This part is the middle of a small servo's body. It carries the motor below and the gears above. Positions: x from the footprint's middle, z from the product's floor, y = 0 unless given; mm.

- Lid seam z 26.7, outline 40.5 x 20.2; cover seam z 5.6. Four 2 mm screws pass at x ±17.8, y ±7.65.
- Motor, 17 x 18, hangs from z 22.8 at x 9.5: boss 4.4 x 1.5, M1.6 holes at y ±5, 1.6 hole at x 14.5. It must fit one way only.
- Potentiometer, 13 x 4.5, hangs from z 22.8 at x -10.25; its shaft rises through the bearing.
- Bearing, bore 8: x -10.25, z 27.6 to 30.1, 258 N sideways.
- Pin bush 6 x 1.6: x 1.25, top z 25, 140 N.
- Pin 1.5: x 10.25, from z 27.6, inside a gear's 7 mm hollow.
- A 14.1 mm gear drops onto x 1.25 and meets the motor's pinion at z 25.1 to 26.3.
- Board top z 3.4.
- Axes within 0.06.
- 100,000 a year; the motor runs hot.

The case has to hold pressed seats beside a hot motor, so it is moulded in PA6-GF30. A deck 1.8 mm thick divides it, open above and below: the motor enters from below, the gears from above.

The bearing goes on an 8.02 mm boss, 0.02 tight. With 258 N acting 4.25 mm above the deck, the hollow boss bends at about 16 MPa; ribs tie it to the walls as well.

The far pin stands over the motor's pinion, so a hollow tower carries it, 6.4 mm across at the foot to clear the gear's hollow by nearly 0.4. Boss and tower have flats 7.35 mm from the centre pin. The 14.1 mm gear drops between them, and the tower's flat opens a window to the pinion.

A 1.5 mm peg enters the motor's third hole, so it fits one way only. Ribs down the side walls end on the board. Below the deck the side walls are 1.1 to 1.4 mm thick, with half a degree of draft.

The model, in build123d:

```python
"""Middle case."""

import math
from collections import namedtuple
from build123d import *

X_OUTPUT = -10.25
OUTPUT_CENTRES, GEAR_CENTRES, MOTOR_CENTRES = 11.5, 9, 8.25
X_CENTRE = X_OUTPUT + OUTPUT_CENTRES  # pin of gears 1 and 3
X_FAR = X_CENTRE + GEAR_CENTRES  # pin of gear 2
X_MOTOR = X_CENTRE + MOTOR_CENTRES  # short of the far pin, so that gear 1 drops past the tower
CASE_L, CASE_W = 40.5, 20.2  # at the upper seam
Z_LOW_SEAM = 5.6
Z_SEAM = 26.7
WALL_DRAFT, DRAFT = 0.5, 1
CASE_WALL = 1.4
COVER_WALL = 1.1
CASE_CORNER = 0.9
EDGE = 0.2
SEAM = 0.1
RIM_H, RIM_T, RIM_PLAY = 0.8, 0.95, 0.05  # stepped rims at both seams
LEAD_IN = 0.3
INNER_R = 0.4  # inside corners of the mouldings
PRESS_FAR_PIN = 0.015
PRESS_NYLON = 0.02
NARROWING = 2 * (Z_SEAM - Z_LOW_SEAM) * math.tan(math.radians(WALL_DRAFT))
COVER_W = CASE_W - NARROWING
SCREW_X = 17.8
SCREW_Y = 7.65
SCREW_HOLE = 2.1
SCREW_BOSS = 4.2
LEDGE_X = (-11, 4.2)
LEDGE_W = 1.2
LEDGE_GAP = 13.6
Z_UNDER_DECK, Z_DECK = 22.8, 24.6
JOURNAL_H, JOURNAL_BORE, BRACE_T, BRACE_PITCH = 2.4, 4.4, 1.3, 2.6
TOWER_D, TOWER_TOP_D = 6.4, 4.2
Z_TOWER_ROOM, Z_TOWER_STEP, Z_TOWER = 26.8, 28.7, 30.9
CRADLE_T, CRADLE_H, CRADLE_W, MOTOR_PLAY = 1.3, 9, 4, 0.15
BACKLASH = 0.02
FAST_BACKLASH = 0.05  # the two fast wheels are cut thinner, so that they run free on moulded centres
DEDENDUM = 1.25
Gear = namedtuple("Gear", "module teeth shift topping backlash dedendum", defaults=[0, BACKLASH, DEDENDUM])  # shift, topping and dedendum in modules
WHEEL_1 = Gear(0.3, 46, -0.5, backlash=FAST_BACKLASH)
Z_GEAR_1 = 25
Z_GEARS_TOP, PROUD = 35.5, 0.1  # the bushes and the first pinion's spigot stand proud as thrust faces
END_FLOAT = 0.2
GEAR_ROOM = 0.3
Pin = namedtuple("Pin", "d length bush boss")  # a gear pin, the outside of its bush and that bush's boss
CENTRE_PIN, FAR_PIN = Pin(2, 13.8, 6, 9), Pin(1.5, 9.8, 3.5, 5.9)  # each is pressed in below and slips into its bush in the lid
BUSH_L, DECK_BUSH_L, BUSH_LEDGE, PIN_FLOAT = 2, 1.6, 0.7, 0.3
Z_DECK_BUSH, Z_LID_BUSH = Z_GEAR_1 - DECK_BUSH_L, Z_GEARS_TOP + END_FLOAT
Z_PIN_TOPS = Z_LID_BUSH + BUSH_L - PIN_FLOAT
Z_FAR_PIN = Z_PIN_TOPS - FAR_PIN.length
Bearing = namedtuple("Bearing", "bore outside width inner_land outer_land")
LOWER_BEARING = Bearing(8, 12, 2.5, 9, 10.9)  # MR128, 274 N static: at stall it takes 205 N, and 258 N with a 20 mm arm
Z_LOWER_BEARING = 27.6
RING_RELIEF = 0.2
Z_COUPLER = Z_LOWER_BEARING + LOWER_BEARING.width + RING_RELIEF
MOTOR_D = 17
MOTOR_BOSS_D = 4.4
BOSS_PLAY = 0.05
PEG_D = 1.5
PEG_H = 1.2
PEG_R = 5
MOTOR_SCREW_Y = 5
MOTOR_SCREW_HOLE = 1.8
POT_D = 13
POT_H = 4.5
POT_TONGUE_L = 8.6
POT_TONGUE_W = 6
POT_SEAT_H, POT_SEAT_T = 2.5, 1.05
POT_SCREW_L = 5
POT_SCREW_PILOT = 1.4
POT_SCREW_BOSS = 3.6
POT_SCREW_R, POT_SCREW_ANGLE, POT_NIP = 8.2, 45, 0.2  # the bosses end short, so the washers bear on the potentiometer
Z_POT_BACK = Z_UNDER_DECK - POT_H
BOARD_T = 0.8
Z_BOARD = 2.6
Z_BOARD_TOP = Z_BOARD + BOARD_T
ON_BASE = (Align.CENTER, Align.CENTER, Align.MIN)
HANGING = (Align.CENTER, Align.CENTER, Align.MAX)
CORNERS = [(sx * SCREW_X, sy * SCREW_Y) for sx in (-1, 1) for sy in (-1, 1)]
MOTOR_SCREWS = [(X_MOTOR, s * MOTOR_SCREW_Y) for s in (-1, 1)]
POT_SCREWS = [(X_OUTPUT + POT_SCREW_R * math.cos(math.radians(POT_SCREW_ANGLE)), s * POT_SCREW_R * math.sin(math.radians(POT_SCREW_ANGLE))) for s in (-1, 1)]


def level(z):
    return Plane.XY.offset(z)


def lean(height, angle=DRAFT):
    """How much a drafted size changes over this height, both sides together."""
    return 2 * height * math.tan(math.radians(angle))


def outline(z, length, width, radius):
    with BuildSketch(level(z)) as sketch:
        RectangleRounded(length, width, radius)
    return sketch.sketch


def corner_patches(z, d):
    """A round of d about each case screw, run out square past its corner."""
    with BuildSketch(level(z)) as sketch:
        for x, y in CORNERS:
            with Locations((x + math.copysign(d / 2, x), y + math.copysign(d / 2, y))):
                RectangleRounded(2 * d, 2 * d, d / 2)
    return sketch.sketch


def room(z, length, width, boss_d):
    """The inside of a case part, less its four screw bosses."""
    with BuildSketch(level(z)) as sketch:
        Rectangle(length, width)
        add(corner_patches(0, boss_d), mode=Mode.SUBTRACT)
    return sketch.sketch


def hollow(ceiling, depth, draft):
    """The room under a ceiling: drafted downward, and rounded where walls and ceiling meet."""
    with BuildPart() as space:
        extrude(ceiling, -depth, taper=-draft)
        fillet(space.edges().group_by(Axis.Z)[-1], INNER_R)
    return space.part


def tip_radius(gear):
    return gear.module * (gear.teeth / 2 + 1 + gear.shift - gear.topping)


def pinion_room():
    """The drafted bore, with its lead-in, that centres the motor's boss and runs on up into the tower."""
    mouth, height = MOTOR_BOSS_D + BOSS_PLAY, Z_TOWER_ROOM - Z_UNDER_DECK
    with BuildPart() as bore:
        Cone(mouth / 2, (mouth - lean(height, WALL_DRAFT)) / 2, height, align=ON_BASE)
        Cone(MOTOR_BOSS_D / 2 + LEAD_IN, MOTOR_BOSS_D / 2 - LEAD_IN, 2 * LEAD_IN, align=ON_BASE)
    return bore.part


rim, well = 2 * (RIM_T + RIM_PLAY), 2 * (2 * RIM_T + RIM_PLAY)
with BuildPart() as case:
    extrude(outline(Z_SEAM, CASE_L, CASE_W, CASE_CORNER), Z_LOW_SEAM - Z_SEAM, taper=WALL_DRAFT)
    chamfer(case.edges().group_by(Axis.Z)[0] + case.edges().group_by(Axis.Z)[-1], SEAM)

    # Motor room below the deck
    add(hollow(room(Z_UNDER_DECK, CASE_L - 2 * CASE_WALL, CASE_W - 2 * CASE_WALL, SCREW_BOSS + EDGE), Z_UNDER_DECK - Z_LOW_SEAM, WALL_DRAFT), mode=Mode.SUBTRACT)
    extrude(room(Z_SEAM, CASE_L - rim, CASE_W - rim, SCREW_BOSS), RIM_H)
    chamfer(case.edges().group_by(Axis.Z)[-1], EDGE)
    extrude(room(Z_DECK, CASE_L - well, CASE_W - well, SCREW_BOSS), Z_SEAM + RIM_H - Z_DECK, mode=Mode.SUBTRACT)
    fillet(case.edges().filter_by_position(Axis.Z, Z_DECK - 0.01, Z_DECK + 0.01), INNER_R)

    # Screw holes, cored from both ends
    half = (Z_SEAM - Z_LOW_SEAM) / 2
    with Locations(*[(x, y, Z_LOW_SEAM + half) for x, y in CORNERS]):
        Cone(SCREW_HOLE / 2, (SCREW_HOLE + lean(half, WALL_DRAFT)) / 2, half, align=ON_BASE, mode=Mode.SUBTRACT)
        Cone((SCREW_HOLE + lean(half, WALL_DRAFT)) / 2, SCREW_HOLE / 2, half, align=HANGING, mode=Mode.SUBTRACT)

    # Ribs down the side walls, whose feet seat the board clear of the motor
    for z, z_end, y_out in ((Z_UNDER_DECK, Z_LOW_SEAM, (CASE_W - CASE_WALL) / 2), (Z_LOW_SEAM, Z_BOARD_TOP, COVER_W / 2 - COVER_WALL - EDGE)):
        thinning = lean(Z_UNDER_DECK - z, WALL_DRAFT)
        with BuildSketch(level(z)):
            with Locations(*[(x, y_out) for x in LEDGE_X]):
                Rectangle(LEDGE_W - thinning, y_out - (LEDGE_GAP + thinning) / 2, align=(Align.CENTER, Align.MAX))
            mirror(about=Plane.XZ)
        extrude(amount=z_end - z, taper=WALL_DRAFT)

    # Pocket for the motor, closed by a cradle wall, and the peg that clocks it
    pocket, depth = MOTOR_D / 2 + MOTOR_PLAY, Z_UNDER_DECK - Z_BOARD_TOP
    with Locations((X_MOTOR, 0, Z_UNDER_DECK)):
        Cone(pocket + lean(depth, WALL_DRAFT) / 2, pocket, depth, align=HANGING, mode=Mode.SUBTRACT)
    with Locations((X_MOTOR + PEG_R, 0, Z_UNDER_DECK)):
        Cylinder(PEG_D / 2, PEG_H - LEAD_IN, align=HANGING)
        with Locations((0, 0, -PEG_H)):
            Cone(PEG_D / 2 - LEAD_IN, PEG_D / 2, LEAD_IN, align=ON_BASE)
    with BuildSketch(level(Z_UNDER_DECK)):
        with Locations((X_MOTOR, 0)):
            Circle(pocket + CRADLE_T)
            Rectangle(2 * (X_MOTOR - LEDGE_X[1]), CASE_W)  # its ends run solid into the ribs and the side walls
            Circle(pocket, mode=Mode.SUBTRACT)
        with Locations((X_MOTOR - CRADLE_W, 0)):
            Rectangle(MOTOR_D, CASE_W - CASE_WALL, align=(Align.MAX, Align.CENTER), mode=Mode.INTERSECT)
    extrude(amount=-CRADLE_H, taper=DRAFT)

    # Seat and screw bosses of the potentiometer
    with Locations((X_OUTPUT, 0, Z_UNDER_DECK)):
        Cone(POT_D / 2 + POT_SEAT_T, POT_D / 2 + POT_SEAT_T + lean(POT_SEAT_H) / 2, POT_SEAT_H, align=HANGING)
    with Locations(*[(x, y, Z_UNDER_DECK) for x, y in POT_SCREWS]):
        Cone(POT_SCREW_BOSS / 2, (POT_SCREW_BOSS + lean(POT_H)) / 2, POT_H - POT_NIP, align=HANGING)
    with Locations(*[(x, y, Z_POT_BACK) for x, y in POT_SCREWS]):
        depth = POT_SCREW_L + 0.5
        Cone((POT_SCREW_PILOT + lean(depth, WALL_DRAFT)) / 2, POT_SCREW_PILOT / 2, depth, align=ON_BASE, mode=Mode.SUBTRACT)
    with Locations((X_OUTPUT, 0, Z_UNDER_DECK)):
        Cone(POT_D / 2 + RIM_PLAY + lean(POT_H) / 2, POT_D / 2 + RIM_PLAY, POT_H, align=HANGING, mode=Mode.SUBTRACT)
        Box(POT_TONGUE_L, POT_TONGUE_W + 2 * RIM_PLAY, POT_SEAT_H, align=(Align.MIN, Align.CENTER, Align.MAX), mode=Mode.SUBTRACT)

    # Boss that the lower bearing is pressed onto, braced to the walls by ribs
    shoulder_d, height = LOWER_BEARING.inner_land, Z_LOWER_BEARING - Z_DECK
    with Locations((X_OUTPUT, 0, Z_LOWER_BEARING)):
        Cone((shoulder_d + lean(height, WALL_DRAFT)) / 2, shoulder_d / 2, height, align=HANGING)
        Cylinder((LOWER_BEARING.bore + PRESS_NYLON) / 2, JOURNAL_H, align=ON_BASE)
    chamfer(case.edges().group_by(Axis.Z)[-1], LEAD_IN)
    z_brace, span = Z_SEAM + RIM_H - LEAD_IN, CASE_W - rim - RIM_T
    with BuildSketch(level(z_brace)):
        with Locations((X_OUTPUT, 0)):
            with GridLocations(BRACE_PITCH, 0, 3, 1):
                Rectangle(BRACE_T, span)
            Rectangle(span / 2, BRACE_T, align=(Align.MAX, Align.CENTER))
    extrude(amount=Z_DECK - z_brace, taper=-DRAFT)
    with Locations((X_OUTPUT, 0, Z_UNDER_DECK)):
        height = Z_COUPLER - Z_UNDER_DECK
        Cone((JOURNAL_BORE + lean(height, WALL_DRAFT)) / 2, JOURNAL_BORE / 2, height, align=ON_BASE, mode=Mode.SUBTRACT)

    # Tower over the motor pinion
    with Locations((X_FAR, 0, Z_DECK)):
        height = Z_TOWER_STEP - Z_DECK
        Cone(TOWER_D / 2, (TOWER_D - lean(height)) / 2, height, align=ON_BASE)
    with Locations((X_FAR, 0, Z_TOWER_STEP)):
        height = Z_TOWER - Z_TOWER_STEP
        Cone(TOWER_TOP_D / 2, (TOWER_TOP_D - lean(height)) / 2, height, align=ON_BASE)
    with Locations((X_FAR, 0, Z_TOWER)):
        Cylinder((FAR_PIN.d - PRESS_FAR_PIN) / 2, Z_TOWER - Z_FAR_PIN, align=HANGING, mode=Mode.SUBTRACT)
        Cone(FAR_PIN.d / 2 - EDGE, FAR_PIN.d / 2 + EDGE, 2 * LEAD_IN, align=HANGING, mode=Mode.SUBTRACT)

    # Flats on boss and tower, between which gear 1 drops onto its pin
    with BuildSketch(level(Z_DECK)):
        with Locations((X_CENTRE, 0)):
            Rectangle(2 * (tip_radius(WHEEL_1) + GEAR_ROOM), TOWER_D)
    extrude(amount=Z_TOWER - Z_DECK, taper=-WALL_DRAFT, mode=Mode.SUBTRACT)

    # Pad for the centre pin's bush, which stops on a ledge
    z_pad = Z_GEAR_1 - PROUD
    with Locations((X_CENTRE, 0, z_pad)):
        Cylinder(CENTRE_PIN.boss / 2, z_pad - Z_DECK, align=HANGING)
        Cylinder((CENTRE_PIN.bush - PRESS_NYLON) / 2, z_pad - Z_DECK_BUSH, align=HANGING, mode=Mode.SUBTRACT)
        Cylinder(CENTRE_PIN.bush / 2 - BUSH_LEDGE, z_pad - Z_UNDER_DECK, align=HANGING, mode=Mode.SUBTRACT)
        Cone(CENTRE_PIN.bush / 2 - EDGE, CENTRE_PIN.bush / 2 + EDGE, 2 * EDGE, align=HANGING, mode=Mode.SUBTRACT)

    # Seat of the motor's front boss, and its screw holes
    with Locations((X_MOTOR, 0, Z_UNDER_DECK)):
        add(pinion_room(), mode=Mode.SUBTRACT)
    with Locations(*[(x, y, Z_UNDER_DECK) for x, y in MOTOR_SCREWS]):
        Cylinder(MOTOR_SCREW_HOLE / 2, Z_DECK - Z_UNDER_DECK, align=ON_BASE, mode=Mode.SUBTRACT)

result = case.part
```
